In a hand-held ultrasonic head, this part carries 20 kHz motion from piezoceramic rings to a screwed-on probe. Heights are from the probe's joint face.

- Probe: Ø12.7 mm face, 1/4-28 UNF stud 9.5 mm long, moving 22 µm peak to peak. It is tightened to 10 N m against a 9/16 in wrench on this part.
- Rings: Ø20 mm, seated at 68 mm. An M6 bolt enters 12 mm there and pulls 7.8 kN.
- Housing: a Ø28.2 mm recess from 59.5 to 65.2 mm holds this part between two O-rings, 23.5 mm inside, 2 mm cord, each squeezed to 1.6 mm. The bore below is 24.6 mm.
- The opening above, to 67.7 mm, is Ø24.6 with flats 21.2 mm apart. It must stop rotation, yet stay untouched in use.
- Bending modes must keep away from 20 kHz.
- The probe is grounded through this part.
- The whole head may weigh 350 g.
- Quantity: 1,500 a year.

A quarter wave in a plain aluminium bar is 5,050 / (4 × 20,000) = 63 mm. This part's thinner stem draws the still plane down to about 54 mm, so the recess grips some 8 mm above it, where the part still moves about 2 µm peak to peak; the O-rings take that up. The flange there is 2.5 mm thick, which is what the squeezed O-rings leave.

Turned 7075 is light and conductive, and holds the bolt: over 12 mm of M6 thread, 7,800 / (π × 5 × 12) = 41 MPa of shear.

A Ø12 mm stem gives the joint more motion than a plain Ø23.5 bar would. It widens to 15.9 mm at the end, for the probe's face and flats of 14.2 mm. An 8 mm cone stiffens the stem's root against bending; an impedance sweep must confirm the modes. Radii of 2 mm ease the stem's ends.

Upper flats, 20.4 mm apart, stand 0.4 mm clear and catch the housing after about 4°. If only the probe is gripped, 10 N m puts 16 × 10,000 / (π × 12³) = 29 MPa in the stem.

The stud's hole is countersunk to 7 mm, so that no burr holds the joint open.

The part in CadQuery (millimetres):

```python
"""Front driver."""

import cadquery as cq

HOLDER_Z = 230
LIP_H = 2.5
JOINT_Z = 180
END_D, END_L, END_FLATS, END_FLAT_Z, STEM_D = 15.9, 22, 14.2, 8.5, 12  # flats for a 9/16 in wrench
SEAT_Z = HOLDER_Z + LIP_H - JOINT_Z
BODY_D, BODY_Z, BODY_TOP, BODY_R, FLANGE_D, FLANGE_T = 23.5, 50, 68, 2, 27, 2.5
BODY_CONE, BODY_BEVEL = 8, 0.5  # the cone stiffens the stem's root against bending
COLLAR_T = 2
RETAINER_L = 5
CORD_GAP = 1.6
DRIVER_FLATS = 20.4
HOUSING_Z = SEAT_Z + COLLAR_T
FLANGE_Z = HOUSING_Z + RETAINER_L + CORD_GAP
LEDGE_Z = FLANGE_Z + FLANGE_T + CORD_GAP
RING_D = 20
BOLT_TAP = 14
BOLT_DRILL = 16
STUD_D = 6.35
STUD_TAP, STUD_DRILL, STUD_DRILL_D, STUD_MOUTH = 12, 16, 5.5, 7  # its socket, countersunk so that no burr stands in the joint
BREAK = 0.3


def turned(*points):
    """A solid of revolution about z, from (diameter, z) corners."""
    return cq.Workplane("XZ").polyline([(d / 2, z) for d, z in points]).close().revolve(360, (0, 0, 0), (0, 1, 0))


def rims(part, d, z):
    """The round edges of that diameter at that height."""
    return [e for e in part.edges("%CIRCLE").vals() if abs(e.radius() - d / 2) < 1e-3 and abs(e.Center().z - z) < 1e-3]


def flats(width, z, length):
    """What two wrench flats take off a round bar."""
    return cq.Workplane("XY", origin=(0, 0, z)).rarray(width + 5, 1, 2, 1).box(5, 20, length, centered=(True, True, False))


DRIVER_FLAT_Z = LEDGE_Z - 0.6


def tapped(thread, drill, thread_deep, drill_deep):
    """A blind tapped hole, down from z = 0."""
    return turned((0, 0), (thread, 0), (thread, -thread_deep), (drill, -thread_deep), (drill, -drill_deep), (0, -drill_deep - 0.18 * drill))


stem_z = END_L + (END_D - STEM_D) / 2
part = turned((0, 0), (END_D, 0), (END_D, END_L), (STEM_D, stem_z), (STEM_D, BODY_Z), (BODY_D, BODY_Z + BODY_CONE), (BODY_D, FLANGE_Z), (FLANGE_D, FLANGE_Z),
              (FLANGE_D, FLANGE_Z + FLANGE_T), (BODY_D, FLANGE_Z + FLANGE_T), (BODY_D, BODY_TOP - BODY_BEVEL), (RING_D, BODY_TOP), (0, BODY_TOP))
part = part.newObject(rims(part, STEM_D, BODY_Z) + rims(part, STEM_D, stem_z)).fillet(BODY_R)
part = part.newObject(rims(part, END_D, 0)).chamfer(BREAK)
part = part.cut(flats(END_FLATS, END_FLAT_Z, END_L))
part = part.cut(flats(DRIVER_FLATS, DRIVER_FLAT_Z, BODY_TOP))
part = part.cut(tapped(STUD_D, STUD_DRILL_D, STUD_TAP, STUD_DRILL).rotate((0, 0, 0), (1, 0, 0), 180))
part = part.newObject(rims(part, STUD_D, 0)).chamfer((STUD_MOUTH - STUD_D) / 2)
part = part.cut(tapped(6, 5, BOLT_TAP, BOLT_DRILL).translate((0, 0, BODY_TOP)))

result = part
```
